The nose of our quadcopter has an open bay in which a camera gimbal hangs. We need the piece that closes this bay off from the electronics and carries the gimbal, about 0.25 kg at up to 2.4 g, so 6 N.

Coordinates: x from the centre plane, y rearward, z from the floor. The gimbal turns about an upright axis at y = -119 and reaches 37 mm behind it. Its 26.5 mm motor hangs down through the bay's ceiling and sways 2 mm. Four rubber dampers carry it, at (±15.3, -131.2) and (±17.3, -87); each has a 6 mm foot with a groove for a 1.3 mm wall, whose underside is at z = 94.

The fuselage offers posts at (±26.1, -57), z = 94, and a screw through each cheek at (±32.4, -105, 92.6), rising inward at 35°. Each cheek screw passes through a rib on the fuselage's wall, about 6 mm wide, which stands in to x = ±29.4 and runs up past the bay's ceiling. The piece comes in from above, its lower part through an opening 53 mm wide in the battery floor, at z = 58.5 to 60, and can be glued to the fuselage's walls. Behind the bay a fan, bore 22.6 and hub 14, draws air at z = 45.5. Make 800 a year.

The piece is a ceiling and a curved back wall in one, so I mould it in PC-ABS, 1.3 mm thick to suit the dampers' grooves.

The back is part of a cylinder of 45 mm radius centred at y = -121. That leaves at least 6 mm behind the gimbal for its sway and its cables, and the wall leans slightly so that the core draws out downward. It stops at y = -92, because further forward the fuselage itself closes the bay.

The ceiling has 6 mm holes for the dampers and an opening of 15.25 mm radius round the motor, which is the motor's own radius plus its sway.

Five slots, 3.2 x 20 mm, face the fan. Together they pass about 315 mm², more than the 247 mm² of the fan's annulus, so they don't throttle it.

Two ears reach back to the posts, and a radius joins them to the wall. A lug on each side takes the slanting cheek screw, so the ceiling is held in front of the dampers' rear pair as well as behind.

The screws alone aren't enough. The gimbal's centre lies at y = -127.5, so the front pair bears 40.5/44.2 of the load, 5.5 N, and it hangs 26 mm in front of the cheek screws. There the ceiling is 34 mm wide in all beside the motor's opening, and with a modulus of 2300 MPa it would bend by 5.5 x 26.2³ / (3 x 2300 x 34 x 1.3³/12), or 2.3 mm. So its side edges must also be glued to the fuselage's walls, across the 0.2 mm gap, from the cheek screws to the front.

The model, in build123d:

```python
"""Bay liner."""

import math
from itertools import accumulate
from build123d import *

SIDES = (1, -1)  # left, right
PLAY = 0.2  # between mouldings
PILOT = {1.6: 1.25, 1.7: 1.35, 2: 1.6}  # holes for thread-forming screws
CLEAR = {1.6: 1.8, 1.7: 2.0, 2: 2.4, 2.5: 2.9}  # clearance holes
WALL = 1.5
COVE = WALL / 2
BELLY_Z, BELLY_SEAM_Z, FLOOR_Z, SEAM_Z, BACK_Z = 28, 41.5, 58.5, 103, 118
TAIL_Y = 74
SEAM = [(20, -144, 9), (35.8, -131, 9), (36, -100, 14), (31, -58, 20), (31, 30, 14), (36, 58, 10), (27.4, TAIL_Y + 1, 2)]
HULL = [(FLOOR_Z, [(14, -124, 5), (25, -116, 5), (33, -93, 10), (29.7, -58, 16), (29.5, 30, 14), (29.7, 64, 4), (27, TAIL_Y, 2)]),
        (82, [(17, -130, 5), (30, -121, 5), (34.7, -96, 10), (30.2, -58, 16), (30, 30, 14), (30.3, 64, 4), (27.1, TAIL_Y + 0.5, 2)]),
        (92, [(19, -137, 6), (32.5, -128, 6), (35.2, -98, 12), (30.5, -58, 18), (30.3, 30, 14), (31.5, 62, 6), (27.2, TAIL_Y + 0.7, 2)]),
        (99, [(20, -141.5, 8), (34.8, -130, 8), (35.7, -99.5, 14), (30.8, -58, 20), (30.8, 30, 14), (35, 59, 9), (27.3, TAIL_Y + 0.9, 2)]),
        (SEAM_Z, SEAM)]
BACK = [(SEAM_Z, SEAM),
        (109, [(20, -140.5, 9), (34.3, -129, 9), (34.8, -100, 14), (30, -58, 20), (30, 30, 14), (34.5, 57, 10), (25, TAIL_Y - 0.5, 4)]),
        (114, [(19, -133, 8), (31, -124, 8), (31.5, -100, 13), (28, -58, 20), (28, 30, 14), (30.5, 55, 9), (22.5, 69, 6)]),
        (BACK_Z, [(16, -116, 6), (24, -111, 5), (26, -98, 6), (24.8, -58, 18), (25, 30, 12), (25, 50, 5), (19, 59, 5)])]
TAB_YS = (-105, 48)
TAB_W = 5.6
TAB_Z = SEAM_Z + 3.5
CHEEK_SCREW, CHEEK_LEAN, CHEEK_GRIP = (32.4, TAB_YS[0], 92.6), 35, 4.6  # a screw in each cheek leans up into the bay liner: its head's seat, and its length in the shell
POST_X = 26.1
LINER_Y = -57
LINER_Z, LINER_T, LINER_R, LINER_CENTRE, LINER_FRONT, LINER_NOSE = 94, 1.3, 45, -121, -92, -135.4
FAN_Z = 45.5
PAN_Y = -119
SWAY = 2  # room round the pan motor, for the soft mount
NOSE_MOTOR = dict(d=26.5, bell=25, base=2.5, plate=2, length=10, shaft=6, bore=4.4, bearing=(9, 2), screw=1.6, base_screws=7.5, bell_screws=5.8, count=3)  # pan and roll
NOSE_MOTOR_D = NOSE_MOTOR["d"]
NOSE_DAMPERS = [(15.3, -131.2), (17.3, -87)]  # the stiff front pair and the soft rear pair sag alike under the gimbal, whose centre lies at y = -127.5
NOSE_DAMPER = dict(body=9.4, height=6.2, wall=1.4, foot=6, neck=4, lip=0.9, low=LINER_T, high=2, tail=0)


def polar(radius, angle):
    return radius * math.cos(math.radians(angle)), radius * math.sin(math.radians(angle))


def slope(angle):
    return math.tan(math.radians(angle))


def sided(point, side):
    x, y, z = point
    return Vector(side * x, y, z)


def frame(origin, z_dir, x_near):
    """A place with its z along z_dir, and its x as near to x_near as can be."""
    z, x = Vector(z_dir).normalized(), Vector(x_near)
    return Location(Plane(origin, x - z * x.dot(z), z))


def both(half):
    """An outline that is symmetric about x = 0, from its +x half."""
    return [*half, *((-x, y, back) for x, y, back in reversed(half) if x)]


def oblong(width, length, back, x=0, y=0):
    return [(x + i * width / 2, y + j * length / 2, back) for i, j in ((1, -1), (1, 1), (-1, 1), (-1, -1))]


def outline(corners, z=0):
    """The closed wire of an outline: straights, and a parabola at each corner."""
    points, bends = [Vector(x, y, z) for x, y, _ in corners], []
    for k, here in enumerate(points):
        legs = points[k - 1] - here, points[(k + 1) % len(points)] - here
        start, end = (here + leg * min(corners[k][2] / leg.length, 0.47) for leg in legs)
        bends.append((start, here, end))
    return Wire([edge for bend, after in zip(bends, bends[1:] + bends[:1]) for edge in (Edge.make_bezier(*bend), Edge.make_line(bend[2], after[0]))])


def inset(corners, by, rates=None):
    """An anticlockwise outline moved inward. rates: how fast each corner moves with height, for a wall that leans."""
    points, moved = [Vector(x, y) for x, y, _ in corners], []
    for k, here in enumerate(points):
        a, b = (here - points[k - 1]).normalized(), (points[(k + 1) % len(points)] - here).normalized()
        inward = Vector(-a.Y - b.Y, a.X + b.X).normalized()
        half = inward.dot(Vector(-a.Y, a.X))
        step = by * (math.hypot(1, half * inward.dot(Vector(rates[k]))) if rates else 1)
        to = here + inward * (step / half)
        moved.append((to.X, to.Y, max(corners[k][2] - step * a.cross(b).Z / (1 + a.dot(b)), 0.3 * corners[k][2])))
    return moved


def stacked(*levels, at=Plane.XY):
    """A ruled solid through levels (z, outline)."""
    return Solid.make_loft([at * outline(corners, z) for z, corners in levels], ruled=True)


def drafted(corners, z0, z1, draft=1.0, at=Plane.XY):
    """An outline drawn from z0 to z1, narrowing by the draft."""
    return stacked((z0, corners), (z1, inset(corners, abs(z1 - z0) * slope(draft))), at=at)


def between(levels, z):
    """The outline at height z, on curves through the levels that never overshoot them; straight on beyond the ends."""
    heights, rows = [h for h, _ in levels], [[v for corner in corners for v in corner] for _, corners in levels]
    rates = [[(v - u) / (b - a) for u, v in zip(p, q)] for a, b, p, q in zip(heights, heights[1:], rows, rows[1:])]
    leans = [rates[0], *([2 * p * q / (p + q) if p * q > 0 else 0 for p, q in zip(a, b)] for a, b in zip(rates, rates[1:])), rates[-1]]
    k = min(max(sum(h <= z for h in heights) - 1, 0), len(rates) - 1)
    h = heights[k + 1] - heights[k]
    t = (z - heights[k]) / h
    if 0 <= t <= 1:
        row = [(1 + 2 * t) * (1 - t) ** 2 * a + t * (1 - t) ** 2 * h * p + t * t * (3 - 2 * t) * b + t * t * (t - 1) * h * q for a, b, p, q in zip(rows[k], rows[k + 1], leans[k], leans[k + 1])]
    else:
        row = [a + rate * t * h for a, rate in zip(rows[k], rates[k])]
    return list(zip(row[::3], row[1::3], row[2::3]))


def section(levels, z, wall=0.0):
    """The whole outline of a symmetric skin at height z, or of the room behind its wall."""
    here, lower, upper = (both(between(levels, z + dz)) for dz in (0, -0.8, 0.8))
    return inset(here, wall, [((b[0] - a[0]) / 1.6, (b[1] - a[1]) / 1.6) for a, b in zip(lower, upper)]) if wall else here


def skin(levels, wall=0.0, z0=None, z1=None, count=9, at=Plane.XY):
    """A smooth solid through levels (z, half outline), lofted at even steps along its flank; with wall, the room inside."""
    z0, z1 = levels[0][0] if z0 is None else z0, levels[-1][0] if z1 is None else z1
    fine = [z0 + (z1 - z0) * k / 100 for k in range(101)]
    rings = [between(levels, z) for z in fine]
    run = [0, *accumulate(sum(math.hypot(q[0] - p[0], q[1] - p[1], fine[1] - z0) for p, q in zip(a, b)) for a, b in zip(rings, rings[1:]))]
    heights = [min(zip(run, fine), key=lambda step: abs(step[0] - run[-1] * k / (count - 1)))[1] for k in range(count)]
    return Solid.make_loft([at * outline(section(levels, z, wall), z) for z in heights])


def rod(start, end, d, draft=0.0):
    """A pin, boss or hole from start to end; d at the start, narrowing by the draft."""
    start, end = Vector(start), Vector(end)
    length, plane = (end - start).length, Plane(start, z_dir=end - start)
    return Solid.make_cone(d / 2, d / 2 - length * slope(draft), length, plane) if draft else Solid.make_cylinder(d / 2, length, plane)


def block(x0, x1, y0, y1, z0, z1):
    return Solid.make_box(abs(x1 - x0), abs(y1 - y0), abs(z1 - z0), Plane((min(x0, x1), min(y0, y1), min(z0, z1))))


def turned(*profile):
    """A solid about z from its profile (r, z); a third number rounds that corner."""
    with BuildPart() as body:
        with BuildSketch(Plane.XZ) as half:
            Polygon(*(p[:2] for p in profile), align=None)
            for r, z, radius in (p for p in profile if len(p) > 2):
                fillet(half.vertices().sort_by_distance((r, z, 0))[0], radius)
        revolve(axis=Axis.Z)
    return body.part.solid()


def pair(shape):
    """A feature of the left side, and its twin on the right."""
    return [shape, shape.mirror(Plane.YZ)]


def tab_x(y):
    """How far out the fuselage's inner wall stands at y, at the height TAB_Z; the cheek screws' ribs are set out from it."""
    corners = section(BACK, TAB_Z, WALL)
    return next(a[0] + (b[0] - a[0]) * (y - a[1]) / (b[1] - a[1]) for a, b in zip(corners, corners[1:]) if a[1] <= y < b[1])


def cheek_screws():
    """z points out and down, from the head's seat."""
    out, down = polar(1, CHEEK_LEAN)
    return [frame(sided(CHEEK_SCREW, side), (side * out, 0, -down), (0, 1, 0)) for side in SIDES]


def bored(holes):
    return [place * rod((0, 0, 0), (0, 0, -depth), d) for place, d, depth in holes]


def liner_hollow(wall=0.0):
    """The bay that the liner closes; with wall, the liner's far side."""
    r, top = LINER_R + wall, LINER_Z + wall
    return turned((0, 20), (r + 0.6, 20), (r + 0.2, FLOOR_Z), (r - 0.3, top) if wall else (r - 0.3, top, COVE), (0, top)).translate((0, LINER_CENTRE, 0))


def liner_ear():
    """The left one, which is screwed to a post; a radius joins its underside to the liner's back."""
    r, plan = LINER_R + LINER_T, [(12, -80, 1), (28, -90, 1), (POST_X + 2.2, LINER_Y + 3, 2), (POST_X - 2.4, LINER_Y + 3, 2), (POST_X - 2.4, LINER_Y - 7, 3)]
    top = LINER_Z + LINER_T
    flange = turned((r - 0.6, LINER_Z - 1), (r - 0.3, LINER_Z - 1), (r - 0.3, LINER_Z, COVE), (2 * r, LINER_Z), (2 * r, top), (r - 0.6, top)).translate((0, LINER_CENTRE, 0))
    return drafted(plan, LINER_Z - 2, top + 1, 0) & flange


def liner_slots():
    return [drafted(oblong(3.2, 20, 1, x, FAN_Z), -LINER_CENTRE - LINER_R - 4, -LINER_CENTRE - LINER_R + 8, 0, at=Plane.XZ) for x in range(-10, 11, 5)]


def cheek_lug():
    """On the liner, against the rib on the fuselage's left wall, for the cheek's screw."""
    face = tab_x(TAB_YS[0]) - 4.5
    return drafted(oblong(5.4, 5, 0.8, face - 2.7, TAB_YS[0]), LINER_Z - 0.9, LINER_Z + 6.2, 0.6)


def plain_holes(places, d, depth):
    return bored((place, d, depth) for place in places)


drilled = True

with BuildPart() as liner:
    add(liner_hollow(LINER_T))
    add(liner_hollow(), mode=Mode.SUBTRACT)
    add(skin(HULL, WALL + PLAY, FLOOR_Z + 2.5, LINER_Z + 3).fuse(stacked((BELLY_Z + 3.5, oblong(38, 40, 1, 0, -85)), (BELLY_SEAM_Z, oblong(52, 40, 1, 0, -85)), (FLOOR_Z + 4, oblong(52.4, 40, 1, 0, -85)))), mode=Mode.INTERSECT)
    add([block(-40, 40, -170, LINER_FRONT, 0, LINER_Z - 0.01), block(-40, 40, -170, LINER_NOSE, 0, SEAM_Z)], mode=Mode.SUBTRACT)
    add(pair(liner_ear()))
    with BuildSketch(Plane.XY.offset(LINER_Z - 1)):
        with Locations((0, PAN_Y)):
            Circle(NOSE_MOTOR_D / 2 + SWAY)
            Rectangle(NOSE_MOTOR_D / 2 + SWAY, NOSE_MOTOR_D, align=(Align.CENTER, Align.MAX))  # in front the shell closes the motor's hole
        with Locations(*((side * x, y) for x, y in NOSE_DAMPERS for side in SIDES)):
            Circle(NOSE_DAMPER["foot"] / 2)
        with Locations(*((side * POST_X, LINER_Y) for side in SIDES)):
            Circle(CLEAR[2] / 2)
    extrude(amount=4, mode=Mode.SUBTRACT)
    add([*liner_slots(), *pair(block(tab_x(TAB_YS[0]) - 4.8, 40, TAB_YS[0] - TAB_W / 2 - 0.5, TAB_YS[0] + TAB_W / 2 + 0.5, LINER_Z - 1, LINER_Z + 3))], mode=Mode.SUBTRACT)
    add(pair(cheek_lug()))
    if drilled:
        add(plain_holes(cheek_screws(), PILOT[2], CHEEK_GRIP + 9), mode=Mode.SUBTRACT)

result = liner.part
```
